A drone's slide-in battery is a tray with a lithium cell, closed for good by this lid. y runs from the front end to the gripped tail; depths are below the tray's rim.
- Tray: 35.4 × 92 mm, corner radius 1.8, walls 0.95 at the sides and 1.0 at the ends. Connectors fill the middle of both end walls, x ±5.
- Guides in the drone pass 1.2 mm above the rim, up to y 85. Beyond that, fingers pull the pack out.
- Cell: 2.1 mm deep, y 7.5 to 67.5, with foam on top; it may swell.
- Latch in the tray's floor: 16 wide, rooted at y 68.8, free end at y 89.8, top face 11.9 deep. A thumb pushes it up, 20 N at worst; it must not bend beyond 8.5°.
- Board between: Ø2.6 holes at (±6.7, 88.2).
- Charge lamp at (10, 82.4).
- Yearly need: 60,000.

With guides 1.2 mm above the rim, the lid can be a 1 mm plate and leave 0.2 mm for the weld and for play. It is ABS, moulded flat and welded to the tray by ultrasound, so a user cannot reach the cell.

Flat on flat, the lid would not weld reliably. Its underside therefore has a pointed ridge that melts in the weld, 0.35 mm wide and 0.3 mm high, along the middle of the tray's walls. It is broken at the rounded corners and, between x ±6, at the connectors. Melted and spread over the wall, it takes less than 0.06 mm of the 0.2 mm, so the lid still slides with 0.14 mm to spare.

Short lengths of lip, 1 mm deep, centre it in the tray with 0.15 mm of play. They stay beyond x ±11 and so miss both connectors.

The latch needs a stop, and the lid is the nearest firm thing above it. Two Ø2.2 pins reach 8.95 mm down through the board's holes. At 8.5° the latch arrives 8.85 mm down, but the melted ridge lifts the pins by up to 0.06 mm, and at 8.85 mm they would let it bend to 8.7°. The extra 0.1 mm stops it between 8.2° and 8.4°. At 20 N each pin carries 10 N, about 3 MPa.

Three ribs, 22 mm long and 0.6 mm high, give fingers a grip. They start behind y 85, where no guide is in the way. The only opening is a 1.5 mm hole for the lamp.

The model, in CadQuery:

```python
"""Battery lid. Closed but for the charge lamp's hole. Its two pins reach down through the board and stop the latch before it yields.
Heights are measured from the ground that the drone stands on; the tray's rim is at PACK_SEAM, z = 41.6."""

import math
import cadquery as cq

WALL = 1.0
PACK_HALF = 17.7
PACK_Y = (0, 92)
PACK_Z = (28.6, 42.6)
PACK_SIDE = 0.95
PACK_END = 1.0
GRIP_RIBS_Y = (86.3, 88.1, 89.9)
PACK_SEAM = PACK_Z[1] - WALL
LATCH_Y = (68.8, 89.8)
LATCH_LIFT = 8.5
LATCH_T, LATCH_STOP, LATCH_STOP_D = 1.1, (6.7, 88.2), 2.2
CHARGE_LAMP = (10, 82.4)
RIDGE_W, RIDGE_H = 0.35, 0.3  # it melts in the weld
RIDGE_X, RIDGE_Y = (6, 15.9), (1.8, 90.2)  # its straight lengths, clear of the connectors and the rounded corners
WELD_LIFT = 0.1  # added to the pins, because the melted ridge lifts the lid by up to 0.06


def block(x0, x1, y0, y1, start, end):
    """A box between two heights."""
    return (
        cq.Workplane("XY", origin=((x0 + x1) / 2, (y0 + y1) / 2, start))
        .rect(x1 - x0, y1 - y0)
        .extrude(end - start)
    )


def pack_room(inset=0):
    half, end = PACK_HALF - PACK_SIDE - inset, PACK_END + inset
    room = block(-half, half, PACK_Y[0] + end, PACK_Y[1] - end, PACK_SEAM - 1, PACK_SEAM)
    return room.edges("|Z").fillet(0.7)


def ridge(plane, middle, length):
    """The weld's ridge, which points down at the middle of a wall."""
    return plane.polyline([
        (middle - RIDGE_W / 2, PACK_SEAM),
        (middle, PACK_SEAM - RIDGE_H),
        (middle + RIDGE_W / 2, PACK_SEAM),
    ]).close().extrude(length)


part = (
    block(-PACK_HALF, PACK_HALF, *PACK_Y, PACK_SEAM, PACK_Z[1])
    .edges("|Z").fillet(1.8)
    .faces(">Z").edges().chamfer(0.3)
)

lip = pack_room(0.15).cut(pack_room(WALL + 0.15))
for gap in ((-11, 11, -1, 95), (-20, 20, 7, 38), (-20, 20, 46, 84)):
    lip = lip.cut(block(*gap, PACK_SEAM - 2, PACK_SEAM + 1))
part = part.union(lip)

# the weld's ridge, on the side walls and the end walls
for side in (1, -1):
    wall = cq.Workplane("XZ", origin=(0, RIDGE_Y[1], 0))
    part = part.union(ridge(wall, side * (PACK_HALF - PACK_SIDE / 2), RIDGE_Y[1] - RIDGE_Y[0]))
    for y in (PACK_Y[0] + PACK_END / 2, PACK_Y[1] - PACK_END / 2):
        wall = cq.Workplane("YZ", origin=(min(side * RIDGE_X[0], side * RIDGE_X[1]), 0, 0))
        part = part.union(ridge(wall, y, RIDGE_X[1] - RIDGE_X[0]))

grip_ribs = (
    cq.Workplane("XY", origin=(0, 0, PACK_Z[1]))
    .pushPoints([(0, y) for y in GRIP_RIBS_Y])
    .slot2D(22, 1)
    .extrude(0.6)
)
part = part.union(grip_ribs)

reach = LATCH_STOP[1] + LATCH_STOP_D / 2 - 0.1 - LATCH_Y[0]
pin_end = PACK_Z[0] + LATCH_T + reach * math.tan(math.radians(LATCH_LIFT)) - WELD_LIFT
pin_length = PACK_SEAM - pin_end
pin_tip = LATCH_STOP_D / 2 - pin_length * math.tan(math.radians(0.5))
for side in (1, -1):
    pin = cq.Solid.makeCone(
        pin_tip, LATCH_STOP_D / 2, pin_length, cq.Vector(side * LATCH_STOP[0], LATCH_STOP[1], pin_end)
    )
    part = part.union(cq.Workplane(obj=pin))

charge_lamp = cq.Workplane("XY", origin=(*CHARGE_LAMP, PACK_SEAM - 0.5)).circle(1.5 / 2).extrude(WALL + 1)
result = part.cut(charge_lamp)
```
